Background: a variable vacuum capacitor meshes two sets of thin concentric electrodes. This is the innermost of the fixed set.

Requirements, with heights from its seat:
- It is brazed into a round recess 91.8 mm in diameter and 3 mm deep in a copper plate.
- One moving electrode, 86 mm outside, slides within it. Another, 96 mm in bore, slides around it. Both stay concentric within 0.2 mm.
- Keep 2 mm of vacuum to each; the peak voltage is 35 kV.
- At full mesh the moving plate's face comes down to 52 mm. Keep at least 3 mm from it, and use most of the remaining height for overlap.
- It carries RF current at 13.56 MHz but no mechanical load.
- Brazed at 850 °C and baked at 400 °C.

Ten millimetres of diameter lie between the neighbours. Two 2 mm gaps take eight of them and leave a 1 mm wall: 92 mm outside and 90 mm in bore. RF current uses only some 0.02 mm of copper skin, so a thicker wall would gain nothing.

A cup is spun from 1.5 mm OFHC copper sheet, turned on a plug to final thickness and parted. The plug holds the thin wall round while it is cut.

The length is 48 mm, which leaves 4 mm to the plate above. The lowest 3.5 mm is skimmed to 91.7 mm outside. That gives a true seat with 0.1 mm of braze play, made in the same holding as the wall.

The free rim has 0.4 mm radii on both edges, because a sharp edge would concentrate the field.

The part in OpenSCAD (millimetres):

```openscad
// Fixed cylinder 92. An electrode, seated at z = 0: a fixed one by its outside, a moving one by its bore. The round rim keeps the field down.

$fn = 360;

WALL = 1;
GAP = 2;
CYLINDER_H = 48;
RIM_R = 0.4;
FIRST_D = 86;
SKIM = 0.3;  // turned off the cylinder where it sits
SKIM_H = 3.5;

d = FIRST_D + 2 * (WALL + GAP);

bore = d - 2 * WALL;
seat = d - SKIM;

// A quarter round of the rim about [x, z], counterclockwise from the angle start
function rim(x, z, start, steps = 8) =
    [for (i = [0 : steps])
        let (a = start + 90 * i / steps)
        [x + RIM_R * cos(a), z + RIM_R * sin(a)]];

rotate_extrude()
    polygon(concat(
        [[bore / 2, 0]],
        rim(seat / 2 - RIM_R, RIM_R, -90),
        [[seat / 2, SKIM_H], [d / 2, SKIM_H]],
        rim(d / 2 - RIM_R, CYLINDER_H - RIM_R, 0),
        rim(bore / 2 + RIM_R, CYLINDER_H - RIM_R, 90)
    ));
```
